Please design the propeller that turns anticlockwise, seen from above, on a pocket quadcopter. Each craft has two of this hand, so we need 200,000 a year.

Heights count from the top face of the motor's housing. The motor's shaft is 1.0 mm thick and ends 4.0 mm above that face, in the middle of a 5.5 mm hole. The housing is 10 mm across. The craft's body begins 28.5 mm from the shaft's axis. When the craft is folded, the propeller lies flat in its side with the hub pointing outward, where the hub may reach 5.1 mm high. One rotor must lift up to 0.31 N at 31,000 rpm, and the motor gives 1.2 N mm lasting. Beginners will hit walls, furniture and fingers with it. They must be able to change it without tools.

The body's distance sets the size: 55 mm across leaves 1 mm to its side in plan, and the largest disc needs the least power for a given lift. Two blades lie flat in the craft's side.

At 0.31 N the air passes the disc at about 7.4 m/s. A pitch of 20 mm moves 10.3 m/s at 31,000 rpm, which leaves the blades some angle of attack. Near the hub I cap their angle at 30°. The chord is greatest, 7.4 mm, at 12 mm radius, and narrows to 2 mm at the tip.

I mould it in polypropylene, which bends in a strike where a stiffer plastic would snap. The blades thin from 1.3 mm at the root to 0.7 mm, with blunt 0.5 mm edges.

The hub is 3.6 mm across and 5 mm high. Its 0.95 mm bore grips the 1.0 mm shaft, has a lead-in, and ends at the shaft's tip. It pushes on and pulls off by hand.

CAD program (build123d, mm):

```python
"""Propeller A."""

from math import atan, cos, pi, radians, sin
from build123d import *

UP = (Align.CENTER, Align.CENTER, Align.MIN)
PIP_D = 1.4
PIP_H = 0.3
PIP_R = 8
MOTOR_L = 20
MOTOR_Z = 3
SHAFT_D = 1
SHAFT_OUT = 5
GRIP = 0.05                                                              # interference of the bore on the shaft, on the diameter
PROP_D, PROP_PITCH, PROP_STEEPEST, BLADE_EDGE, CAMBER = 55, 20, 30, 0.5, 0.05
HUB_D, HUB_Z, HUB_H, BLADE_Z = 3.6, 24, 5, 27
BLADE = [(1.2, 2.4, 1.3, 0), (4, 3.8, 1.1, 0), (8, 6.4, 0.95, -0.3), (12, 7.4, 0.9, -0.5), (16, 7.2, 0.85, -0.5),
         (20, 6.4, 0.8, -0.4), (23.5, 5.3, 0.8, -0.3), (26, 4, 0.75, -0.3), (PROP_D / 2, 2, 0.7, -0.4)]


def blade_line(r, chord, sweep, hand):
    """Trailing edge, middle and leading edge (y, z) of the blade at radius r."""
    angle = min(atan(PROP_PITCH / (2 * pi * r)), radians(PROP_STEEPEST))
    return [(hand * (sweep + k * chord / 2 * cos(angle)), BLADE_Z - HUB_Z + k * chord / 2 * sin(angle) + (k == 0) * CAMBER * chord) for k in (-1, 0, 1)]


HUB_BORE = MOTOR_Z + MOTOR_L + SHAFT_OUT - HUB_Z
hand = 1

with BuildPart() as prop:
    for r, chord, thick, sweep in BLADE:
        line = blade_line(r, chord, sweep, hand)
        with BuildSketch(Plane.YZ.offset(r)):
            with BuildLine():
                upper, lower = ([(y, z + s * t / 2) for (y, z), t in zip(line, (BLADE_EDGE, thick, BLADE_EDGE))] for s in (1, -1))
                Spline(*upper)
                Line(upper[-1], lower[-1])
                Spline(*reversed(lower))
                Line(lower[0], upper[0])
            make_face()
    blade = loft(mode=Mode.PRIVATE)
    Cylinder(HUB_D / 2, HUB_H, align=UP)
    fillet(prop.faces().sort_by(Axis.Z)[-1].edges(), 0.4)
    with PolarLocations(0, 2):
        add(blade)
    if hand < 0:
        _, (y, z), _ = blade_line(*next((r, chord, sweep) for r, chord, _, sweep in BLADE if r == PIP_R), hand)
        with Locations((PIP_R, y, z), (-PIP_R, -y, z)):
            Cone(PIP_D / 2 - 0.2, PIP_D / 2 - 0.1, 0.7 + PIP_H, align=(Align.CENTER, Align.CENTER, Align.MAX))
    with BuildSketch(Plane.XZ):
        bore = (SHAFT_D - GRIP) / 2
        Polygon((0, 0), (bore + 0.3, 0), (bore, 0.3), (bore, HUB_BORE), (0, HUB_BORE), align=None)
    revolve(axis=Axis.Z, mode=Mode.SUBTRACT)

result = prop.part
```
